- Carries about 1.3 kg of electrical devices in a plastic box, is wired on the bench, and bonds its metal parts to earth.
- Datum: plate centre; x right, y up (mm).
- Box: bosses for 4.2 mm screws at (±90, ±120); rests at (±100, -40) take the push of snapping devices on. 13 mm free behind, but only 1 mm over 9 mm bosses at (±100, 36); 227 wide between the walls.
- M4 screws from the front: rail (-80.5, -30), (94.5, -30); busbar hoods (-84, 98), (14, 98), (1, 76), (99, 76); earth bar (37, -122), (77, -122).
- 3 mm hood pegs: (7.5, 103.5), (7.5, 70.5).
- A wire bundle runs up the left edge and along the top; it must be tied near (-102, -5), (-102, 75) and (-45, 122).
- Dry, up to 80 °C; 20,000 a year.

An earthed carrier has to be metal, and galvanised steel needs no finish in a dry box. Sheet of 1 mm keeps the weight down: 220 x 260 mm comes to about 0.45 kg.

Thin sheet bends when a device is snapped on. The two long edges are therefore folded back to make flanges 8 mm deep overall. They reach 7 mm behind the plate's rear face and stay clear of the box's back.

An M4 thread in 1 mm of steel would have 1.4 turns. The eight screw points get 5.4 mm holes for pressed-in nuts instead. The box screws pass through 5.5 mm holes, which let the plate settle on moulded bosses. The peg holes have 0.3 mm of play all round.

At the three tie points a strip 4 mm wide is formed 3 mm up into a bridge, 18 mm long, so a cable tie passes under it without a separate clip. One progressive die makes holes, bridges and flanges.

CAD program (CadQuery, mm):

```python
"""Mounting plate. Flanged sheet with tie bridges

The origin lies on the rear face, 20 mm below the plate's centre: y here is the brief's y + 20.
"""

import cadquery as cq

PLAY = 0.3
PLATE_WIDTH = 220
PLATE_HEIGHT = 260
PLATE_Y = 20
PLATE_T = 1
PLATE_FLANGE = 8
PLATE_SCREWS = [(x, PLATE_Y + y) for x in (-90, 90) for y in (-120, 120)]
PLATE_HOLE = 5.5
CLINCH_HOLE = 5.4
BRIDGE_L, BRIDGE_W, BRIDGE_H = 18, 4, 3
BRIDGES = [(-102, 15, 90), (-102, 95, 90), (-45, 142, 0)]  # x, y, angle
RAIL_X = 7
RAIL_Y = -10
RAIL_LENGTH = 200
SLOT_PITCH = 25
RAIL_SCREWS = [(RAIL_X + s * (RAIL_LENGTH - SLOT_PITCH) / 2, RAIL_Y) for s in (-1, 1)]
BARS = [cq.Location((-35, 118, 0)), cq.Location((50, 96, 0), (0, 0, 1), 180)]  # plus, minus
EAR_X = 49
PEG = (42.5, 5.5)
PEG_D = 3
COVER_SCREWS = [(bar * cq.Location((s * EAR_X, 0, 0))).toTuple()[0][:2] for bar in BARS for s in (-1, 1)]
EARTH_AT = (57, -102)
EARTH_FIXING = 20
EARTH_SCREWS = [(EARTH_AT[0] + s * EARTH_FIXING, EARTH_AT[1]) for s in (-1, 1)]
CLINCH_NUTS = RAIL_SCREWS + COVER_SCREWS + EARTH_SCREWS
PEG_HOLES = [(bar * cq.Location((*PEG, 0))).toTuple()[0][:2] for bar in BARS]
STANDING = (True, True, False)

t = PLATE_T
arch = [(-BRIDGE_L / 2, 0), (BRIDGE_H - BRIDGE_L / 2, BRIDGE_H), (BRIDGE_L / 2 - BRIDGE_H, BRIDGE_H), (BRIDGE_L / 2, 0)]
bridge = (
    cq.Workplane("XZ")
    .polyline(arch + [(u, v + t) for u, v in reversed(arch)])
    .close()
    .extrude(BRIDGE_W / 2, both=True)
)
slot = cq.Workplane("XY").box(BRIDGE_L, BRIDGE_W, t, centered=STANDING)

# sheet bent down at both sides, inner radius t
base = cq.Workplane("XY", origin=(0, PLATE_Y, t - PLATE_FLANGE))
inside = (
    base.box(PLATE_WIDTH - 2 * t, PLATE_HEIGHT, PLATE_FLANGE - t, centered=STANDING)
    .edges("|Y and >Z")
    .fillet(t)
)
plate = (
    base.box(PLATE_WIDTH, PLATE_HEIGHT, PLATE_FLANGE, centered=STANDING)
    .edges("|Y and >Z")
    .fillet(2 * t)
    .cut(inside)
)

for x, y, angle in BRIDGES:
    plate = plate.cut(slot.rotate((0, 0, 0), (0, 0, 1), angle).translate((x, y, 0)))
    plate = plate.union(bridge.rotate((0, 0, 0), (0, 0, 1), angle).translate((x, y, 0)))

result = (
    plate.copyWorkplane(cq.Workplane("XY", origin=(0, 0, t)))
    .pushPoints(CLINCH_NUTS)
    .hole(CLINCH_HOLE)
    .pushPoints(PLATE_SCREWS)
    .hole(PLATE_HOLE)
    .pushPoints(PEG_HOLES)
    .hole(PEG_D + 2 * PLAY)
)
```
